- Spring bolt between the two doors of a steel cabinet. It holds them together, and cams itself in when the door is pushed shut.
- Datum: the bullet's rear face at rest, measured toward its tip.
- Guide in its own door: 20.4 mm bore, from 1 to 16 mm, greased.
- Other door's edge: nominally at 21 mm, a gap of 5 mm. In practice the gap varies from 2.2 to 8 mm. The bullet must enter 9 mm at the nominal gap.
- Carrier: a 2 mm plate on the rear face, held by an M6 x 12 screw.
- Travel: 14 mm back at most, against a spring that gives 3.2 N at rest and 8.7 N after 12 mm. The push on the door should stay light.
- A pull on the locked door loads the side facing the room with up to 150 N.
- 3,000 a year, with no adjustment after assembly.

Entering 9 mm past an edge at 21 mm makes the bullet 30 mm long. It is 20 mm stainless 303 bar, which runs in the guide without a coating to wear.

The bevel has to meet the other door's edge at every gap. At 2.2 mm that edge lies 18.2 mm from the rear face. A bevel of 33 degrees to the door's travel, starting behind a 1 mm land at the tip, runs back to 17.7 mm and just catches it. A steeper one would reach further but needs more push; at 33 degrees, each newton of spring costs 0.65 N at the door before friction.

The side toward the room stays straight, so a pull cannot cam the bullet in. The rear is tapped M6, 14 mm deep, and at least 3 mm of metal remains between the drilling and the bevel. A ball mill cuts the bevel in fine steps, and tumbling smooths it.

The model, in CadQuery:

```python
"""Centre bullet."""

from math import radians, tan
import cadquery as cq

BULLET_D = 20
BULLET_L = 30
BULLET_TAP = 14
BULLET_DRILL = 18
CENTRE_BEVEL, CENTRE_LAND = 33, 1  # the bevel runs back far enough to meet the other door's edge across a narrow gap
thread = 6
core = 5
bevel = CENTRE_BEVEL
land = CENTRE_LAND

r = BULLET_D / 2
bullet = (
    cq.Workplane("XZ")
    .polyline([
        (thread / 2, 0), (r, 0), (r, BULLET_L), (0, BULLET_L),
        (0, BULLET_DRILL + core / 2 * tan(radians(20))),
        (core / 2, BULLET_DRILL), (core / 2, BULLET_TAP), (thread / 2, BULLET_TAP),
    ])
    .close()
    .revolve(360, (0, 0), (0, 1))
)

# the bevel falls away behind the land
wedge = (
    cq.Workplane("YZ")
    .moveTo(land - r, BULLET_L)
    .line(BULLET_D, 0)
    .line(0, -BULLET_D * tan(radians(bevel)))
    .close()
    .extrude(BULLET_D, both=True)
)

result = bullet.cut(wedge)
```
